Design the seat for a soft lithium-polymer pack in a robot that falls over in normal use. The pack is 105 mm long, 25 deep and 35 high, and weighs 180 g. Foam tape 1 mm thick lines the seat.

Take the point under the pack's middle, on the torso floor, as datum. The floor has tapped M2 holes 40 mm to each side of it. Servo cases stand 16 mm in front, with 31 mm between them at the middle, where the strap passes. The torso's walls are 67 mm to each side. A 16 mm strap, which is not part of this job, goes round pack, seat and floor at the middle.

The pack must slide straight out to the rear once the strap is open. Nothing hard may press on its skin. Ten are needed a year.

The pack leaves to the rear, so the seat has a floor, a front wall and two end stops, and no back. It is one piece of 2 mm 5052-H32, laser-cut and folded three times.

Inside, it is 107 mm long, which is the pack plus 1 mm of foam at each end. The front wall's outer face lies 12.5 + 1 + 2 = 15.5 mm ahead of the middle, 0.5 mm clear of the servos. Thicker sheet would use up that gap.

The walls are 20 mm high. They hold the lower 17 mm of the pack against sliding and leave its upper half free for the strap. Their top corners are rounded to 3 mm.

The two M2 screws are countersunk from inside: a pan head 1.6 mm high would press through 1 mm of foam. Each fold stops 2 mm short of the front corners, so they bend without tearing.

CAD program (CadQuery, mm):

```python
"""Battery tray. With the strap open, the pack slides straight out."""

import math

import cadquery as cq

SHEET = 2
M2_CLEAR = 2.2
M2_SINK = 4.5  # ISO 10642 head
BATTERY_SIZE = (105, 25, 35)
BATTERY_WALL = 20
BATTERY_SCREW_X = 40
LINER_THICK = 1


def folded_wall(plane, length, height, sheet):
    """A fold and the wall above it. The plane's x leads out from the floor's edge, its y up; its origin is mid-edge."""
    outer, bend = 2 * sheet, math.sqrt(0.5)
    return (
        cq.Workplane(plane)
        .moveTo(0, 0)
        .threePointArc((outer * bend, outer * (1 - bend)), (outer, outer))
        .lineTo(outer, height)
        .lineTo(sheet, height)
        .lineTo(sheet, outer)
        .threePointArc((sheet * bend, outer - sheet * bend), (0, sheet))
        .close()
        .extrude(length / 2, both=True)
        .faces(">Z")
        .edges(cq.selectors.ParallelDirSelector(plane.xDir))
        .fillet(3)
    )


def battery_cradle(gap, height, sheet):
    """A floor under the pack, a wall before it and a stop at each end, that gap off the pack. Origin on the underside, below the pack's middle."""
    back = BATTERY_SIZE[1] / 2
    end, front, relief = BATTERY_SIZE[0] / 2 + gap - sheet, sheet - gap - back, SHEET

    floor = cq.Workplane("XY", origin=(0, front, 0)).box(
        2 * end, back - front, sheet, centered=(True, False, False)
    )
    front_wall = folded_wall(
        cq.Plane(origin=(0, front, 0), xDir=(0, -1, 0), normal=(-1, 0, 0)),
        2 * (end - relief), height, sheet,
    )
    stop = folded_wall(
        cq.Plane(origin=(end, (front + relief + back) / 2, 0), xDir=(1, 0, 0), normal=(0, -1, 0)),
        back - front - relief, height, sheet,
    )
    return floor.union(front_wall).union(stop).union(stop.mirror("YZ"))


BATTERY_SCREWS = [(way * BATTERY_SCREW_X, 0) for way in (1, -1)]

result = (
    battery_cradle(LINER_THICK, BATTERY_WALL, SHEET)
    .copyWorkplane(cq.Workplane("XY", origin=(0, 0, SHEET)))
    .pushPoints(BATTERY_SCREWS)
    .cskHole(M2_CLEAR, M2_SINK, 90, depth=SHEET)
)
```
